Two hardened posts, 20 in diameter, guide a lifting platform, and each needs a stiff foot on the machine's bed. The bed has a 20 mm locating bore and four M5 threads on a 43 circle round it. The foot's top is also the platform's lower stop, 106.5 above the bed, where a bushing 32 across lands with up to 10 kN. At the upper stop the post is pulled up with 7 kN. In between, the raised platform pushes sideways with up to 1.2 kN, 208 above the bed, from any side. A rib's face stands 37 from the axis, and beside one of the two feet the side of the lift drive's bridge stands 32 from it. The number needed is 600 a year.

The foot is round and its loads come from every side, so I turn it from 6061-T6 bar. A 20 mm spigot centres it in the bed, and a flange of 56 x 8 takes the four screws and clears the rib by 9 and the bridge by 4.

The shank is 32, the same as the bushing that lands on it. Just above the flange, 1.2 kN x 200 mm over 3,100 mm3 gives 77 MPa, well below the alloy's yield.

The post is pressed 40 deep into the top. A press fit alone shouldn't have to hold 7 kN of pull, so an M8 screw comes up from below through a 9 mm bore. Its head sits in a counterbore 14 across and 15 deep, which starts at the spigot's end. The lower stop puts 10 kN on a ring of 410 mm2 between the chamfers, only about 25 MPa.

CAD program (build123d, mm):

```python
"""Guide column."""

from math import cos, radians, sin
from build123d import *

CLEAR = {3: 3.4, 4: 4.5, 5: 5.5, 6: 6.6, 8: 9}  # clearance holes
LEAD_IN = 0.5


def ring_of(radius, count, start=0, about=(0, 0)):
    turns = [radians(start + 360 * k / count) for k in range(count)]
    return [(about[0] + radius * cos(a), about[1] + radius * sin(a)) for a in turns]


FLOOR_GAP = 25
BASE_T = 8
BASE_Z = FLOOR_GAP + BASE_T
BED_CUT = 1
BED_Z = BASE_Z - BED_CUT
OVERRUN = 1.5
PLATFORM_Z = 218
RECESS = 2
RECESS_Z = PLATFORM_Z + RECESS
POST_D = 20
POST_SEAT = 40
BUSHING = (32, 80)
COLUMN_D = 32
COLUMN_FLANGE = (56, 8)
COLUMN_SPIGOT = (20, 5)
GUIDE_BOLTS = ring_of(21.5, 4, 45)
POST_SCREW_SEAT, POST_RELIEF = (14, 15), (12, 3)  # an M8 screw from below holds each post down against the upper stop
COLUMN_TOP = RECESS_Z - BUSHING[1] - OVERRUN


def rounded(points, radii):
    """A polygon with a radius at each corner; 0 leaves it sharp."""
    radii = radii if isinstance(radii, (list, tuple)) else [radii] * len(points)
    area = sum(a[0] * b[1] - b[0] * a[1] for a, b in zip(points, [*points[1:], points[0]]))
    with BuildSketch() as s:
        Polygon(*(points if area > 0 else points[::-1]), align=None)
        for (x, y), r in zip(points, radii):
            if r:
                fillet(s.vertices().sort_by_distance((x, y, 0))[0], r)
    return s.sketch


def broken(profile, size=LEAD_IN):
    """A turned section (radius, height), listed anticlockwise, with a chamfer on each square outside edge."""
    out = []
    for a, b, c in zip([profile[-1], *profile], profile, [*profile[1:], profile[0]]):
        u, v = (Vector(b) - Vector(a)).normalized(), (Vector(c) - Vector(b)).normalized()
        square = u.cross(v).Z > 0.99 and b[0] > 0
        out += [(b[0] - size * u.X, b[1] - size * u.Y), (b[0] + size * v.X, b[1] + size * v.Y)] if square else [b]
    return out


def upright(profile):
    """A section (radius, height) ready to revolve about z."""
    return Plane.XZ * rounded(profile, 0)


def holes(d, points, z, depth=None):
    """Holes down from height z, or up from it if depth is negative; through all without a depth."""
    with Locations(*[Location((x, y, z), (180 if depth and depth < 0 else 0, 0, 0)) for x, y in points]):
        if depth:
            Cylinder(d / 2, abs(depth), align=(Align.CENTER, Align.CENTER, Align.MAX), mode=Mode.SUBTRACT)
        else:
            Hole(d / 2)


COLUMN_H, SPIGOT_R = COLUMN_TOP - BED_Z, COLUMN_SPIGOT[0] / 2 - 0.015
POST_FLOOR, POST_SCREW_Z = COLUMN_H - POST_SEAT, POST_SCREW_SEAT[1] - COLUMN_SPIGOT[1]
COLUMN_BORE = [(POST_RELIEF[0] / 2, POST_FLOOR), (POST_RELIEF[0] / 2, POST_FLOOR - POST_RELIEF[1]), (CLEAR[8] / 2, POST_FLOOR - POST_RELIEF[1] - LEAD_IN),
               (CLEAR[8] / 2, POST_SCREW_Z), (POST_SCREW_SEAT[0] / 2, POST_SCREW_Z), (POST_SCREW_SEAT[0] / 2, -COLUMN_SPIGOT[1])]
COLUMN_PROFILE = broken([*COLUMN_BORE, (SPIGOT_R, -COLUMN_SPIGOT[1]), (SPIGOT_R, 0), (COLUMN_FLANGE[0] / 2, 0), (COLUMN_FLANGE[0] / 2, COLUMN_FLANGE[1]), (COLUMN_D / 2, COLUMN_FLANGE[1]), (COLUMN_D / 2, COLUMN_H), (POST_D / 2 - 0.025, COLUMN_H), (POST_D / 2 - 0.025, POST_FLOOR)])

with BuildPart() as p:
    revolve(upright(COLUMN_PROFILE), Axis.Z)
    holes(CLEAR[5], GUIDE_BOLTS, 0)

result = p.part
```
